This is the core sheet of a permanent-magnet servo rotor, stacked 66 mm long on a shaft of 35.06 mm. A key 10 mm wide reaches 20.5 mm from the axis. Two rows of ten magnets sit on the core, each magnet 20 mm wide with a flat base, 4.7 mm thick in the middle and 3.0 at its edges; their crowns must lie at 38.2 mm radius. To cancel cogging, the two rows have to stand 3 degrees apart, and the magnets may shift sideways by hardly anything. The motor peaks at 42 Nm and turns at up to 4,000 rpm. A year's 20,000 motors take 2,640,000 sheets.

Two rows 3 degrees apart would seem to need two sheets. Here the ten flats are turned 1.5 degrees from symmetry about the keyway, so a sheet turned over puts them 1.5 degrees the other way, and one progressive die serves both halves of the stack. The material is M400-50A electrical steel, 0.5 mm thick.

The flats are 33.5 mm from the axis, which is 38.2 less the magnet's 4.7. Between them stand noses that leave 20.1 mm, or 0.05 mm on each side of a magnet. They rise 1.4 mm, under half the magnet's 3.0 mm edge, so they locate it without reaching the top.

The 35 mm bore shrinks on the shaft by 0.06 mm. The keyway is 10.04 mm wide and ends at 20.8 mm, 0.3 above the key, so the key drives by its flanks and doesn't push the core off centre.

CAD program (build123d, mm):

```python
"""Rotor lamination."""

import math
from build123d import *

SHEET_T = 0.5
TEETH = 12
POLES, CORE_FLAT, CORE_BORE, NOSE_R = 10, 33.5, 35, 36.3
MAGNET_W = 20
MAGNET_PLAY = 0.05  # to each nose; a rotor's magnets come from one lot, and are ground 0.05 under their width at most
SKEW = 180 / math.lcm(TEETH, POLES)  # the two rows of magnets stand half a cogging step apart, so their cogging cancels
KEY_W = 10
KEY_IN_CORE = 3.3
KEY_PLAY = 0.04


def core_outline():
    """Ten flats with a nose between each two magnets, as corners (x, y). They lie half the skew off the keyway: turned over, the sheet serves the other row."""
    half = MAGNET_W / 2 + MAGNET_PLAY
    nose = math.sqrt(NOSE_R**2 - half**2)
    pole = [(nose, -half), (CORE_FLAT, -half), (CORE_FLAT, half), (nose, half)]
    return [tuple(Vector(*p).rotate(Axis.Z, k * 360 / POLES + SKEW / 2))[:2] for k in range(POLES) for p in pole]


with BuildPart() as sheet:
    with BuildSketch():
        Polygon(*core_outline(), align=None)
        Circle(CORE_BORE / 2, mode=Mode.SUBTRACT)
        Rectangle(KEY_W + KEY_PLAY, CORE_BORE / 2 + KEY_IN_CORE, align=(Align.CENTER, Align.MIN), mode=Mode.SUBTRACT)
    extrude(amount=SHEET_T)

result = sheet.part
```
